This link runs below the forearm of a small indoor robot arm and holds the claw at a constant tilt. Its two pivots must be 95 mm apart, the same as the forearm's own. Both neighbours are 3 mm plates with an M3 thread, and both lie on the same side of the link, 0.3 mm away. The force runs along the link, in push or pull, and is never over 30 N. The yearly need is 300.

What matters is the 95 mm between the holes: if it differs from the forearm's, the claw tilts as the arm moves. A laser cuts both holes and the outline together, in 3 mm acrylic.

Both threads are in the neighbours, so both holes are plain, 3.2 mm, and the link turns on the screws.

The shank is 6 mm wide, to save weight at the end of the arm. It is checked for buckling across the sheet: 6 × 3³ / 12 = 13.5 mm⁴, and π² × 3000 × 13.5 / 95² = 44 N with a modulus of 3 GPa. That is 1.5 times the greatest push.

The ends widen to 8 mm discs, which leaves 2.4 mm of acrylic on each side of a hole. There, 30 N gives about 2 MPa.

CAD program (CadQuery, mm):

```python
"""Front link."""

import cadquery as cq

T = 3  # every plate
CLEAR_D = 3.2  # an M3 screw passes or turns
FOREARM = 95
LINK_W = 8
FRONT_LINK_W = 6

ends = [(0, 0), (FOREARM, 0)]

link = (
    cq.Workplane("XY")
    .box(FOREARM, FRONT_LINK_W, T, centered=(False, True, False))
    .pushPoints(ends)
    .circle(LINK_W / 2)
    .extrude(T)
    .pushPoints(ends)
    .circle(CLEAR_D / 2)
    .cutBlind(T)
)

result = link
```
